The hollow base of a robot is closed from below by a flat steel cover, 2 mm thick. Water must not get in when the bench is hosed or briefly flooded. Design the seal between them. Datum: the robot's vertical axis, x forward.

- The cover's outline is drawn tightly round circles of 20 mm radius at (-78, ±34), (-25, ±60), (25, ±60) and (60, ±25).
- The casting's opening is the same outline, 10 mm further in; the land between is milled flat.
- Eight M3 screws at (-90.5, ±42), (-28.5, ±74.5), (31, ±73.5) and (73.5, ±31). Each passes a steel ring, 6 mm across and 1 mm thick, that sets the gap.
- The cover comes off for service and goes back with the same seal.
- Temperature 0 to 45 °C.

The steel rings fix the gap at 1 mm, so the seal only has to be thicker than that and soft. I take closed-cell EPDM foam, 1.5 mm thick, squeezed by a third. Closed cells don't soak up water, and the foam springs back when the cover comes off. A solid rubber sheet would need far more force than eight M3 screws and a 2 mm cover can spread evenly.

The gasket covers the whole 10 mm land. It needs that width: each 6 mm hole for a ring sits in the middle of the band and leaves about 2 mm of foam on either side. A narrower band would break open there.

The holes match the rings' outside, so the gasket holds all eight in place while the cover is offered up from below.

Its outline has long straights and eight round corners, and only 400 are needed a year, so it is laser-cut from sheet without a die.

CAD program (OpenSCAD, mm):

```openscad
// Bottom gasket.

$fn = 96;

GASKET = 1.5;
SHIM_3 = 6;
BASE_HATCH = [[-78, -34], [-25, -60], [25, -60], [60, -25], [60, 25], [25, 60], [-25, 60], [-78, 34]];  // centres of the bottom cover's corners
BOTTOM_R = 20;
BOTTOM_LAND = 10;
BOTTOM_SCREWS = pairs([[-90.5, 42], [-28.5, 74.5], [31, 73.5], [73.5, 31]]);

eps = 0.01;

// Each point with its mirror image across x.
function pairs(points) = [for (p = points, s = [1, -1]) [p[0], s * p[1]]];

// The taut outline round circles of radius r at the points.
module rim(points, r) {
    hull()
        for (p = points)
            translate(p) circle(r);
}

difference() {
    linear_extrude(GASKET)
        rim(BASE_HATCH, BOTTOM_R);

    translate([0, 0, -eps])
        linear_extrude(GASKET + 2 * eps) {
            rim(BASE_HATCH, BOTTOM_R - BOTTOM_LAND);
            for (p = BOTTOM_SCREWS)
                translate(p) circle(d = SHIM_3);
        }
}
```
